Under the floor of an outdoor meter box, at the middle of its front edge, a small bracket carries the removable cover and receives its latch. Take the box's front edge and the floor's flat underside as datum. Two 4 mm rivets sit 17 mm behind the edge, 9.5 either side of centre. The cover, 1.5 thick, hangs directly in front of the edge, and its 37 mm wide notch rests on the bracket level with the datum. The latch is 1.5 thick, its rear face 2 mm in front of the edge. It swings down through the bracket, sweeping from 9 left of centre to 9 right. A cover may arrive 3 mm low and must be lifted into place by hand pressure. People may put 200 N down on it. The bracket also earths the cover, in rain, for decades; 60,000 a year.

Coating would wear off where the cover and latch rub, and the contact must stay bare for earthing, so this is 304 stainless, 2.5 mm thick, from a progressive die.

It is 32 mm wide, inside the 37 mm notch. The 200 N acts 17.75 mm in front of the rivets. The section there, less two 4.2 mm holes, is 23.6 mm wide: 200 x 17.75 / (23.6 x 2.5² / 6) = 144 MPa. That is just over 0.6 of a yield of about 230, so there is little to spare and it needs a test. The tail runs 8 mm behind the rivets and bears on the floor.

The latch slot is 23 x 4 mm, which leaves at least 2.5 mm at each end of the sweep and about 1 mm front and back. In front of it a 6 mm nose slopes down at 30 degrees, 3 mm in all, and lifts a low cover as it is pushed home.

CAD program (CadQuery, mm):

```python
"""Hasp. y runs back from the box's front edge; z = 0 is the hasp's underside, 2.5 below the floor's."""

from math import cos, radians, sin, tan
import cadquery as cq

HASP_W, HASP_T, HASP_R = 32, 2.5, 3
HASP_OUT, HASP_IN, HASP_SLOT, HASP_SLOT_Z = 11, 25, (23, 4), 2.9  # from the box's front edge
NOSE_L, NOSE_ANGLE = 6, 30  # the nose slopes down and lifts a sagging cover
HASP_RIVETS = [(-9.5, 17), (9.5, 17)]
RIVET_HOLE = 4.2

# Centre of the nose's tip, and half the strip's thickness across the slope
tip_y = -HASP_OUT - NOSE_L * cos(radians(NOSE_ANGLE))
tip_z = HASP_T / 2 - NOSE_L * sin(radians(NOSE_ANGLE))
dy = HASP_T / 2 * sin(radians(NOSE_ANGLE))
dz = HASP_T / 2 * cos(radians(NOSE_ANGLE))

# Sharp corners of the bend, above and below
miter = HASP_T / 2 * tan(radians(NOSE_ANGLE / 2))
bend_top = (-HASP_OUT - miter, HASP_T)
bend_bottom = (-HASP_OUT + miter, 0)

hasp = (
    cq.Workplane("YZ")
    .polyline([
        (tip_y + dy, tip_z - dz),
        bend_bottom,
        (HASP_IN, 0),
        (HASP_IN, HASP_T),
        bend_top,
        (tip_y - dy, tip_z + dz),
    ])
    .close()
    .extrude(HASP_W / 2, both=True)
)

# Bend with an inside radius of one thickness
hasp = hasp.edges(cq.selectors.NearestToPointSelector((0, *bend_bottom))).fillet(HASP_T)
hasp = hasp.edges(cq.selectors.NearestToPointSelector((0, *bend_top))).fillet(2 * HASP_T)

# Round the four corners of the strip
hasp = hasp.edges().filter(lambda e: abs(e.Length() - HASP_T) < 0.001).fillet(HASP_R)

slot = cq.Workplane("XY").center(0, -HASP_SLOT_Z).slot2D(*HASP_SLOT).extrude(HASP_T)
rivets = cq.Workplane("XY").pushPoints(HASP_RIVETS).circle(RIVET_HOLE / 2).extrude(HASP_T)

result = hasp.cut(slot).cut(rivets)
```
